- The outer skin of a round, padded bar stool seat. Datum: the centre of the seat board's top face.
- Foam: 40 mm high in the middle, 38 at radius 90, 32.5 at 145, 23 at 173; widest at radius 184, 10.5 mm up; back to radius 172.5 at the board.
- Board: 345 mm across and 18 mm thick. Its underside has a step round the edge, 16 mm wide and 3 mm deep, for the cover's edge and its fixings.
- The board sits in a metal pan whose mouth is 348.8 mm across, and must go in without scraping. A 6 mm bead, sewn to the cover, lies round it on the pan's rim.
- Sitters up to 130 kg slide on and off and twist on it.
- Food, drink and daily wet wiping.
- 2,000 a year, fitted by hand.

Spills and wiping call for a closed surface, and the domed foam for one that stretches. Vinyl on a knitted backing does both. It is cut as one piece and pulled over the cushion, so the top has no seam to hold crumbs or split under a twisting sitter.

The sheet is 0.9 mm thick. On the board's edge it makes the seat 346.8 mm across, which leaves 1 mm all round in the pan's mouth.

The cover follows the foam in to the board, runs down the board's edge and turns under by 15 mm. That is enough to pull on and staple through, and it ends 1 mm short of the inner edge of the 16 mm step. One layer takes up 0.9 of the step's 3 mm; the rest is for the pleats that a round hem gathers, and for the staple crowns.

CAD program (FreeCAD, mm):

```python
"""Seat cover."""

import FreeCAD as App
import Part
from FreeCAD import Vector

board_d = 345
board_t = 18
rebate_depth = 3
vinyl, wrap = 0.9, 15
cushion = [(board_d / 2, 0), (184, 10.5), (173, 23), (145, 32.5), (90, 38), (0, 40)]  # radius, height over the board


def clamped_spline(points, start, end):
    """Cubic spline through points, with start and end as its exact end derivatives."""
    last = len(points) - 1
    spans = [(points[i + 1] - points[i]).Length for i in range(last)]
    slopes = [(points[i + 1] - points[i]) * (1 / spans[i]) for i in range(last)]

    # derivatives at the points that keep the curvature continuous; the error halves with each sweep
    ders = [start] + slopes[1:] + [end]
    for sweep in range(60):
        for i in range(1, last):
            a, b = spans[i - 1], spans[i]
            ders[i] = (
                (slopes[i - 1] * b + slopes[i] * a) * 3 - ders[i - 1] * b - ders[i + 1] * a
            ) * (1 / (2 * (a + b)))

    poles = [points[0], points[0] + start * (spans[0] / 3)]
    for i in range(1, last):
        a, b = spans[i - 1], spans[i]
        p = points[i - 1] + ders[i - 1] * (a / 3)
        q = points[i] - ders[i] * (a / 3)
        poles.append(q + (q - p) * (b / a))
    poles += [points[last] - end * (spans[-1] / 3), points[last]]

    knots = [0.0]
    for span in spans:
        knots.append(knots[-1] + span)
    curve = Part.BSplineCurve()
    curve.buildFromPolesMultsKnots(poles, [4] + [1] * (last - 1) + [4], knots, False, 3)
    return curve


def cushion_section(low):
    """Half section of the cushion, from the crown down to low; 0 is the top of the board."""
    points = [Vector(r, 0, z) for r, z in cushion]
    top = clamped_spline(points, Vector(0.9, 0, 0.45), Vector(-1, 0, 0))
    sides = Part.makePolygon([points[-1], Vector(0, 0, low), Vector(board_d / 2, 0, low), points[0]])
    return Part.Face(Part.Wire([top.toShape()] + sides.Edges))


hem = rebate_depth - board_t
section = cushion_section(hem)

profile = section.makeOffset2D(vinyl)
profile = profile.cut(section)
profile = profile.cut(Part.makeBox(10, 2, 200, Vector(-10, -1, -100)))  # nothing beyond the axis
opening_d = board_d - 2 * wrap
profile = profile.cut(
    Part.makeBox(opening_d, 2, 4 * vinyl, Vector(-opening_d / 2, -1, hem - 2 * vinyl))
)

result = profile.Faces[0].revolve(Vector(0, 0, 0), Vector(0, 0, 1), 360)
Part.show(result)
```
